On top of a short steel mast we need a platform that holds a force sensor, and through it a ring that a patient leans on.

Datum is the middle of the mast's top; distances run to the rear.
- Mast: a steel box tube whose level top measures 100 mm across by 43 mm. Two 5 mm braces, 39 to 44 mm either side of the middle, support the platform from below, back to 112 mm.
- Sensor foot, from 54 to 112 mm: M10 screws 31 mm either side at 65.75 and 99.75 mm, and 10 mm dowels between them at 82.75 mm.
- Cable grommet, 14 mm, at 121.75 mm and 24 mm to the left.
- Camera post: two M5 screws from below, 8 mm either side at 141.75 mm.
- Amplifier: M4 screws 35.5 mm either side at 193.75 mm.

The worst load is 1,000 N downwards on the ring, 923 mm ahead of the datum. 30 a year.

The load tips the sensor forward over the front edge of its foot, with 1,000 N × 977 mm = 977 N m. The rear pair of M10 screws takes most of it, about 10 kN each. That sets the thickness: 10 mm of S355 gives each screw a thread one diameter long, and this steel welds readily to mast and braces.

The plate is laser-cut, 108 mm wide and 252 mm long. The width leaves a 4 mm ledge on each side of the mast for the weld. The length takes sensor, camera post and amplifier in a row, so their cables stay short.

Welding would pull accurate holes out of place, so they are drilled, tapped and reamed afterwards. The dowels are a press fit here. They fix the sensor sideways, and the screws only have to clamp. Corners are rounded at 8 mm, because the platform is at head height.

The model, in build123d:

```python
"""Crown plate.

Heights are above the machine's floor and y runs to the rear; the datum, the middle of the mast's top, is at x = 0, y = 366.25, z = 1662.
"""

import math
from collections import namedtuple
from functools import cache
from build123d import *

Z = Vector(0, 0, 1)


def sin(angle):
    return math.sin(math.radians(angle))


def cos(angle):
    return math.cos(math.radians(angle))


def pairs(*points):
    """Each point and its twin at the negative of its first coordinate."""
    return [(s * p[0], *p[1:]) for p in points for s in (1, -1)]


def grid(a, b):
    return pairs((a / 2, b / 2), (a / 2, -b / 2))


def face_z(z, points, way=1):
    return [Plane((x, y, z), z_dir=way * Z).location for x, y in points]


def within(frames, places):
    return [frame * place for frame in frames for place in places]


CLEAR = {3: 3.4, 4: 4.5, 5: 5.5, 6: 6.6, 8: 9, 10: 11, 12: 13.5}
DOWEL_PRESS = -0.02
Unit = namedtuple("Unit", "size at")
FLANGE_L = 11
SMALL_BUSH = 14
MAST = (100, 40)
MAST_Y = 288
MAST_Z = (1447, 1662)
MAST_LEAN = 20
MAST_L = (MAST_Z[1] - MAST_Z[0]) / cos(MAST_LEAN)
MAST_TOP_Y = MAST_Y + MAST_L * sin(MAST_LEAN)
CROWN_T, CROWN_END, CROWN_CABLE = 10, 593, (-24, 488)
CROWN_TOP = MAST_Z[1] + CROWN_T
FORCE_SCREWS = pairs((31, 432), (31, 466))
FORCE_DOWELS = pairs((31, 449))
CAMERA_Y = 508
CAMERA_POST_SCREWS = pairs((8, CAMERA_Y))
AMPLIFIER = Unit((56, 60, 56), (0, 560))


@cache
def round_body(*profile):
    """A solid about z from (diameter, z) corners."""
    with BuildPart() as body:
        with BuildSketch(Plane.XZ):
            with BuildLine():
                Polyline(*[(d / 2, z) for d, z in profile], close=True)
            make_face()
        revolve(axis=Axis.Z)
    return body.part


def cut(places, *profile):
    tool = round_body((0, 0), *profile)
    with Locations(*places):
        add(tool, mode=Mode.SUBTRACT)


def holes(places, d, depth):
    cut(places, (d, 0), (d, -depth), (0, -depth))


def block(x, y, z, mode=Mode.ADD):
    """A box between pairs of limits."""
    with Locations((sum(x) / 2, sum(y) / 2, sum(z) / 2)):
        Box(abs(x[1] - x[0]), abs(y[1] - y[0]), abs(z[1] - z[0]), mode=mode)


def span(half, middle=0):
    return middle - half, middle + half


def unit_holes(unit):
    w, h, _ = unit.size
    return grid(w - 24, h + FLANGE_L) if w > 70 else [(0, s * (h + FLANGE_L) / 2) for s in (1, -1)]


def amplifier_place():
    return Pos(*AMPLIFIER.at, CROWN_TOP) * Rot(0, 0, 90)


with BuildPart() as crown:
    block(span(MAST[0] / 2 + 4), (MAST_TOP_Y - MAST[1] / 2 - 5, CROWN_END), (MAST_Z[1], CROWN_TOP))
    fillet(crown.edges().filter_by(Axis.Z), 8)
    holes(face_z(CROWN_TOP, FORCE_SCREWS), 10, CROWN_T)
    holes(face_z(CROWN_TOP, FORCE_DOWELS), 10 + DOWEL_PRESS, CROWN_T)
    holes(face_z(CROWN_TOP, [CROWN_CABLE]), SMALL_BUSH, CROWN_T)
    holes(face_z(CROWN_TOP, CAMERA_POST_SCREWS), CLEAR[5], CROWN_T)
    holes(within([amplifier_place()], face_z(0, unit_holes(AMPLIFIER))), 4, CROWN_T)

result = crown.part
```
